This box joins a bomb disposal robot's last elbow to a gripper's roll shaft in front and a tube behind, outdoors to IP65, 60 a year. From the point where elbow axis and roll axis cross: the elbow's 48 mm output ends 32.5 mm to the left, with eight M5 threads evenly on a 36 mm circle, the first 22.5° off straight ahead, and the arm's cables come through its centre, in a rubber grommet for a 20 mm hole; the elbow's fixed drum ends at 35 mm; two 35 × 44 × 5 bearings start 22 and 41 mm ahead, with a screwed seal ring in front; the tube's collar enters 110 mm behind on a 41 mm spigot with four M4 screws; cameras mount 27.5 mm above and below, each with a cable. Inside, the 35 mm shaft and its slip ring reach back to the collar beside a 100 × 40 mm circuit board, which must be reachable from the right; the gripper lifts 118 N at 231 mm ahead, and the elbow can give 64 N m.

The bearings decide the front. With their centres 19 mm apart, 118 N at the jaws puts 118 × 187 / 19 = 1.2 kN on the rear one. Both sit in one 24 mm deep bore in a front wall 26 mm thick, cut in one pass so that they line up.

The rest is a box 156 mm long and 55 mm high, milled from a block of 6061 and open to the right. Twelve M2.5 screws round the mouth press the cover's gasket.

The wall at the elbow is 8 mm thick, because six M5 screws clamp it there and the output sits 1.5 mm deep in it. Behind them it drops to 2.5 mm. Top and bottom are 5 mm thick for the cover's threads in their edges, and the top also for four of the upper camera's screws, with pockets that leave 2 mm between. The rear bore has a seat for an O-ring round the collar's spigot. The cameras' cables pass through two 9 mm holes, which take rubber grommets.

The model, in CadQuery:

```python
"""Wrist housing. The box at the last elbow, open toward -y. Its far wall is bolted to the elbow's output."""

import math
import cadquery as cq

SEAT_TIGHT = 0.01
GASKET_GAP = 0.8
PILOT = 1.5
ELBOW_OUTPUT, ELBOW_OUTPUT_PCD, ELBOW_SCREW = 48, 36, 5
WRIST_X = (-110, 46)
WRIST_Y = 34
WRIST_Z = 27.5
WRIST_COVER = 2.5
WRIST_CORNERS = [(y, z) for y in (-25, 25) for z in (-20, 20)]
COLLAR_SCREWS = [(y, z) for y in (-22, 22) for z in (-23.8, 23.8)]
COLLAR_SEAT = 41
WRIST_SCREW_ANGLES = (67.5, 112.5, 157.5, 202.5, 247.5, 292.5)
WRIST_COVER_SCREWS = [(x, z) for x in (-88, -36, 2) for z in (-25, 25)] + [(-106.5, z) for z in range(-18, 19, 12)] + [(27, -18), (27, 18)]
CAMERA_CABLE_X = -73
CAMERA_BASE_SCREWS = [(x, s * y) for x, y in ((-99, 10), (18, 19)) for s in (1, -1)]
CAMERA_BASE_BUTTONS = [(33, -27), (33, 27)]
CHIN_POD_LONG, CHIN_POD_SCREW_Y = 74, 17
WRIST_POCKET = 3
WRIST_CABLE_Y = -20
CHIN_CABLE_X = -6
LARGE_BEARING = (35, 44, 5)
PITCH = {2: 0.4, 2.5: 0.45, 3: 0.5, 4: 0.7, 5: 0.8, 6: 1, 8: 1.25}
CLEARANCE = {2: 2.4, 2.5: 2.9, 3: 3.4, 4: 4.5, 5: 5.5, 6: 6.6, 8: 9}
X = cq.Vector(1, 0, 0)
Y = cq.Vector(0, 1, 0)
Z = cq.Vector(0, 0, 1)
SIDES = (1, -1)


def polar(r, angle):
    return r * math.cos(math.radians(angle)), r * math.sin(math.radians(angle))


def level(points, z):
    return [(x, y, z) for x, y in points]


def block(x0, x1, y0, y1, z0, z1):
    return cq.Workplane("XY", origin=(x0, y0, z0)).box(x1 - x0, y1 - y0, z1 - z0, centered=False)


def rounds(points, way, profile):
    """A round tool at each point, its z running along way. The profile's corners are (radius, z)."""
    tool = cq.Workplane("XZ").polyline(profile).close().revolve(360, (0, 0, 0), (0, 1, 0)).val()
    return cq.Compound.makeCompound([tool.moved(cq.Plane(origin=p, normal=way).location) for p in points])


def bores(points, way, d, depth, lead=0):
    mouth = [(d / 2 + lead, 0), (d / 2, lead)] if lead else [(d / 2, 0)]
    return rounds(points, way, [(0, 0), *mouth, (d / 2, depth), (0, depth)])


def tapped(points, way, size, depth):
    """Blind threads, with the tap drill's run-out and point."""
    core, drilled = round(size - PITCH[size] + 0.001, 1 if size > 3 else 2), depth + 2 * PITCH[size]
    return rounds(points, way, [(0, 0), (size / 2, 0), (size / 2, depth), (core / 2, depth), (core / 2, drilled), (0, drilled + 0.182 * core)])


WRIST_SCREWS = [(x, WRIST_Y - 8, z) for x, z in (polar(ELBOW_OUTPUT_PCD / 2, a) for a in WRIST_SCREW_ANGLES)]

(rear, front), near = WRIST_X, WRIST_COVER + GASKET_GAP - WRIST_Y


def wrist_room(end, depth_y):
    return block(rear + 7, end, near, depth_y, 5 - WRIST_Z, WRIST_Z - 5).edges("|Y").fillet(6.5)


housing = (
    block(rear, front, near, WRIST_Y, -WRIST_Z, WRIST_Z)
    .cut(wrist_room(20, WRIST_Y - 8))
    .cut(wrist_room(-30, WRIST_Y - 2.5))
    .cut(bores([(front, 0, 0)], -X, LARGE_BEARING[1] - SEAT_TIGHT, 24, 0.5))
    .cut(bores([(front, 0, 0)], -X, 41.5, 33))
    .cut(bores([(rear, 0, 0)], X, COLLAR_SEAT, 14))
    .cut(bores([(rear, 0, 0)], X, COLLAR_SEAT + 2.3, 2))  # O-ring seat
    .cut(bores([(0, WRIST_Y, 0)], -Y, ELBOW_OUTPUT + 0.04, PILOT, 0.4))
    .cut(bores([(0, WRIST_Y, 0)], -Y, 20, 8))
    .cut(bores(WRIST_SCREWS, Y, CLEARANCE[ELBOW_SCREW], 8))
    .cut(tapped([(x, near, z) for x, z in WRIST_COVER_SCREWS], Y, 2.5, 6.5))
    .cut(tapped([(front, y, z) for y, z in WRIST_CORNERS], -X, 3, 7.5))
    .cut(tapped([(rear, y, z) for y, z in COLLAR_SCREWS], X, 4, 7.5))
    .cut(bores(level(CAMERA_BASE_SCREWS, WRIST_Z), -Z, 2.5, 9))
    .cut(tapped(level(CAMERA_BASE_BUTTONS, WRIST_Z), -Z, 2.5, 6.5))
)

# pockets under the camera's base, in the underside and behind the seal ring
housing = (
    housing
    .cut(block(rear + 16, 13, -12, WRIST_Y - 4, WRIST_Z - WRIST_POCKET, WRIST_Z).edges("|Z").fillet(5.5))
    .cut(block(rear + 12, front - CHIN_POD_LONG - 3, -20, WRIST_Y - 4, -WRIST_Z, WRIST_POCKET - WRIST_Z).edges("|Z").fillet(5.5))
    .cut(block(front - 19, front, 24.5, 31.5, -14, 14).edges("|X").fillet(3.2))
    .cut(bores([(CAMERA_CABLE_X, WRIST_CABLE_Y, WRIST_Z)], -Z, 9, 5))
    .cut(bores([(CHIN_CABLE_X, WRIST_CABLE_Y, -WRIST_Z)], Z, 9, 5))
    .cut(tapped([(front - 5, s * CHIN_POD_SCREW_Y, -WRIST_Z) for s in SIDES], Z, 2.5, 6))
)

result = housing
```
